- Hollow shaft of a robot elbow's motor: drives the gear's cam and carries brake hub and encoder ring.
- Stations in mm from the front bearing's front face:
  - 0 to 7: bearing, bore 20
  - 7 to 14: cam, bore 22, with a flat 10.54 from the axis
  - 15 to 19: grease seal for Ø25
  - 19 to 20: housing web, bore 25.5
  - 23.5 to 47.5: magnet rotor, bore 33, bonded, fitted from the rear
  - 51 to 58: bearing, bore 20, takes thrust both ways
  - 58 to 72.5: brake hub, bore 19.5, with a flat 9.29 from the axis
  - 74 to 78: encoder ring, bore 19, slid to its gap, then locked by a set screw on the hub's flat, which runs on to the shaft's end
- A Ø16 cable tube turns slowly inside.
- 4,000 rpm; motor peak 2.4 N m, brake 1 N m, thrust up to 270 N.
- 600 a year.

A seal lip runs on this shaft at π × 0.025 × 67 = 5.3 m/s, and two bearings and a cam are pressed on. That asks for a hard, ground surface: 42CrMo4, turned, hardened and ground.

The bore is 17 mm, which leaves the cable tube 0.5 mm all round. Outside, the seats step down toward both ends, so each piece passes the seats before its own: 25, 22.04 and 20.01 mm at the front; 23.5, 20.01, 19.54 and 18.98 mm at the rear. Cam and hub have 0.04 mm of grip, the bearings 0.01, the rotor a 0.05 mm gap for adhesive. The encoder ring slides. A Ø36 collar stops the rotor.

One flat under the cam and one under the hub carry the torque if a press fit slips. The rear flat leaves the thinnest wall, 0.75 mm. The brake's 1 N m gives about 1,000 / (2 × 260 × 0.75) = 2.6 MPa there. The hub's grip loads that wall far more: a steel hub of Ø25 with 0.04 mm of grip presses with about 38 MPa, which gives 38 × 9.8 / 0.75 = 500 MPa, and bending at the flat adds about half of that. Hardened 42CrMo4 yields at 900 MPa or more, so the thin tube is safe.

The part in FreeCAD (millimetres):

```python
"""Motor shaft medium. z runs from front to rear; the front bearing's front face, station 0, lies at z = 31."""

import FreeCAD as App
import Part
from FreeCAD import Vector

GLUE_GAP = 0.05
GRIP = 0.04
SEAT_GRIP = 0.01
SLIDE = 0.02
DRIVE_FLAT = 0.5  # depth of the flats under cam and brake hub
BEARING_WIDTH = 7
PLATE, BRAKE_PILOT, BRAKE_LENGTH = 5, 1, 14
RING_WIDTH = 4
LOW_PILLAR = 6
READER_CHIP, ENCODER_GAP, RING_ROOM = 0.6, 0.4, 1.5  # each encoder ring is set to its gap by a gauge, and has this room to slide before its shoulder
CUP_WALL = 24
CAM_HUB = 7


class MEDIUM:
    """A module's sizes, and the depths at which its parts follow each other."""
    end_bearing, seal_land, cam_bore, shaft_bore = (20, 32, 7), 25, 22, 17
    flange_t, hat_t, wall_t = 14, 12.5, 0.5
    stack, winding, rotor_bore = 20, 4.5, 33

    z_hat = flange_t + CUP_WALL  # the gear's fixed flange
    z_front, z_cam = z_hat, z_hat + CAM_HUB  # both ends of the cam's hub
    z_collar = z_hat + hat_t  # motor housing
    z_wall = z_collar + wall_t
    z_stack = z_wall + 1 + winding
    z_plate = z_stack + stack + winding + 4
    z_brake = z_plate + PLATE
    z_rear_bearing = z_brake - BRAKE_PILOT - BEARING_WIDTH
    z_pillar = z_brake + BRAKE_LENGTH
    z_reader = z_pillar + LOW_PILLAR
    z_ring = z_reader - READER_CHIP - ENCODER_GAP - RING_WIDTH  # motor encoder ring
    z_hub = z_ring - RING_ROOM  # the brake hub's back
    hub_bore, ring_bore = end_bearing[0] - 0.5, end_bearing[0] - 1


def broken(profile):
    """A profile of (diameter, z) or (diameter, z, chamfer) corners as plain points on the XZ plane."""
    corners, points = [Vector(p[0] / 2, 0, p[1]) for p in profile], []
    for k, (corner, given) in enumerate(zip(corners, profile)):
        if len(given) == 2:
            points.append(corner)
        else:
            points += [corner + (other - corner).normalize() * given[2] for other in (corners[k - 1], corners[(k + 1) % len(corners)])]
    return points


def turned(profile):
    """The profile revolved about Z."""
    points = broken(profile)
    section = Part.Face(Part.makePolygon(points + points[:1]))
    return section.revolve(Vector(0, 0, 0), Vector(0, 0, 1), 360)


def motor_shaft_profile(m):
    end, cam, rotor = m.end_bearing[0] + SEAT_GRIP, m.cam_bore + GRIP, m.rotor_bore - GLUE_GAP
    front, back, z_rotor, z_pilot = m.z_front - BEARING_WIDTH, m.z_ring + RING_WIDTH, m.z_stack - 2, m.z_brake - BRAKE_PILOT
    return [(m.shaft_bore, front, 0.3), (end, front, 0.5), (end, m.z_front), (cam, m.z_front, 0.3), (cam, m.z_cam), (m.seal_land, m.z_cam, 0.8), (m.seal_land, m.z_wall + 1),
            (rotor + 3, m.z_wall + 1), (rotor + 3, z_rotor), (rotor, z_rotor), (rotor, z_rotor + m.stack + 4, 0.5), (end + 3.5, z_rotor + m.stack + 4),
            (end + 3.5, m.z_rear_bearing), (end, m.z_rear_bearing), (end, z_pilot), (m.hub_bore + GRIP, z_pilot), (m.hub_bore + GRIP, m.z_hub),
            (m.ring_bore - SLIDE, m.z_hub), (m.ring_bore - SLIDE, back, 0.3), (m.shaft_bore, back, 0.3)]


def drive_flats(m):
    """The flats that drive the cam and the brake's hub: height over the axis, from, to."""
    return (m.cam_bore / 2 - DRIVE_FLAT, m.z_front, m.z_cam), (m.hub_bore / 2 - DRIVE_FLAT, m.z_brake, m.z_ring + RING_WIDTH)


def beyond_flat(height, z0, z1):
    return Part.makeBox(1, 20, z1 - z0, Vector(height, -10, z0))


m = MEDIUM

shaft = turned(motor_shaft_profile(m))
for flat in drive_flats(m):
    shaft = shaft.cut(beyond_flat(*flat))

result = shaft.removeSplitter()
Part.show(result)
```
